In a valve actuator, a 2.5 mm steel plate covers the gears. This part hangs under it and carries the output shaft's upper bush. Datum: shaft axis and plate underside.

- Bush: 25 mm bore, 28 mm outside, 10 mm long above a 35 mm flange whose upper face lies 3 mm below the datum. Radial load up to 1.7 kN.
- Plate: bore 35.03 mm; three M3 threads at 22.5 mm radius, at 60, 180 and 300°.
- Two curved slots in the plate, at 219 to 279° and 357 to 384°, must be shut off from the gears.
- Under each slot a loose nut (radius 30 to 38.5 mm, 20° long, 4 mm thick) must neither turn nor fall when its screw is undone from above. Screw tips reach 5.2 mm down.
- Keep clear of a gear of 27.7 mm radius, 58.5 mm away at 190°, its top 5.5 mm down.
- Yearly need: 10,000.

One piece has to hold a bush, shut two slots and keep two nuts, and die casting in A380 gives all three shapes at once.

A barrel of 35 mm passes up through the plate's bore, which centres it. It gives the bush 9 mm of seat above the lead-in, with a 3.5 mm wall. A bush load of 1.7 kN is then 1,700 / (25 × 10) = 7 MPa. A 3 mm flange takes the three screws.

At its mouth each trough is 0.5 mm wider than its nut on both edges, so the nut slides but cannot turn. It is 5.8 mm deep, which clears the screw tips by 0.6 mm, and its floor is 2 mm thick. The troughs' outer corners are rounded, which keeps them off the nearby gear. The sides of flange and troughs have draft. The barrel has none: it is cast with stock and turned, as it has only 0.03 mm of play in the plate's bore. The bush's bore is machined with a lead-in.

CAD program (FreeCAD, mm):

```python
"""Bush housing. Holds the upper bush over its length; its troughs shut the stop slots off from the gears and keep the nuts.

z points up along the shaft's axis; the plate's underside is at z = 49.5.
"""

import math
import FreeCAD as App
import Part
from FreeCAD import Vector

PLATE_Z = 49.5
PLATE_T = 2.5
PLATE_TOP = PLATE_Z + PLATE_T
BUSH_OD = 28
HOUSING_D = 35
HOUSING_Z = 46.5
HOUSING_TOP = 56.5
TROUGH_Z = 43.7
SLOTS = ((219, 279), (357, 384))
NUT_RADII = (30, 38.5)


def polar(r, angle, origin=(0, 0)):
    return origin[0] + r * math.cos(math.radians(angle)), origin[1] + r * math.sin(math.radians(angle))


HOUSING_SCREWS = [polar(22.5, 60 + 120 * k) for k in range(3)]


def arc_band(r0, r1, a0, a1, radius, z, inset=0):
    """The outline of a ring sector with rounded corners at height z, drawn in by inset."""
    outer, inner = r1 - radius, r0 + radius
    da_outer = math.degrees(math.asin(radius / outer))
    da_inner = math.degrees(math.asin(radius / inner))

    def corner(r, angle, start, end):
        centre = polar(r, angle)
        return [Vector(*polar(radius - inset, a, centre), z) for a in (start, (start + end) / 2, end)]

    c0 = corner(outer, a0 + da_outer, a0 - 90, a0 + da_outer)
    c1 = corner(outer, a1 - da_outer, a1 - da_outer, a1 + 90)
    c2 = corner(inner, a1 - da_inner, a1 + 90, a1 - da_inner + 180)
    c3 = corner(inner, a0 + da_inner, a0 + da_inner + 180, a0 + 270)
    middle = (a0 + a1) / 2
    curves = [
        Part.Arc(*c0),
        Part.Arc(c0[2], Vector(*polar(r1 - inset, middle), z), c1[0]),
        Part.Arc(*c1),
        Part.LineSegment(c1[2], c2[0]),
        Part.Arc(*c2),
        Part.Arc(c2[2], Vector(*polar(r0 + inset, middle), z), c3[0]),
        Part.Arc(*c3),
        Part.LineSegment(c3[2], c0[0]),
    ]
    return Part.Wire([c.toShape() for c in curves])


def troughs(z, angle, wall=0):
    """Solids from the plate down to z; their sides lean in by angle on the way."""
    inset = (PLATE_Z - z) * math.tan(math.radians(angle))
    solids = []
    for a0, a1 in SLOTS:
        band = (NUT_RADII[0] - 0.5 - wall, NUT_RADII[1] + 0.5 + wall, a0 - 1 - 1.5 * wall, a1 + 1 + 1.5 * wall, 1 + wall)
        solids.append(Part.makeLoft([arc_band(*band, PLATE_Z), arc_band(*band, z, inset)], True, True))
    return solids


def housing_casting():
    height = PLATE_Z - HOUSING_Z
    inset = height * math.tan(math.radians(2))
    r = NUT_RADII[0] + 1
    flange = Part.makeCone(r - inset, r, height, Vector(0, 0, HOUSING_Z))
    # the gate is trimmed at the flat
    trim = Part.Face(Part.makePolygon([
        Vector(-40, -40, HOUSING_Z),
        Vector(-40, NUT_RADII[0] - inset, HOUSING_Z),
        Vector(-40, NUT_RADII[0], PLATE_Z),
        Vector(-40, -40, PLATE_Z),
        Vector(-40, -40, HOUSING_Z),
    ])).extrude(Vector(80, 0, 0))
    casting = flange.common(trim)

    for trough in troughs(TROUGH_Z - 2, 2, 2):
        casting = casting.fuse(trough)
    for trough in troughs(TROUGH_Z, 4):
        casting = casting.cut(trough)
    casting = casting.fuse(Part.makeCylinder(HOUSING_D / 2, HOUSING_TOP - PLATE_Z, Vector(0, 0, PLATE_Z)))

    r = BUSH_OD / 2
    casting = casting.cut(Part.makeCone(r + 1, r, 1, Vector(0, 0, HOUSING_Z)))
    casting = casting.cut(Part.makeCylinder(r, HOUSING_TOP - HOUSING_Z - 1, Vector(0, 0, HOUSING_Z + 1)))
    return casting.removeSplitter()


housing = housing_casting()
for x, y in HOUSING_SCREWS:
    housing = housing.cut(Part.makeCylinder(1.7, PLATE_TOP - HOUSING_Z + 1, Vector(x, y, HOUSING_Z - 1)))

result = housing.removeSplitter()
Part.show(result)
```
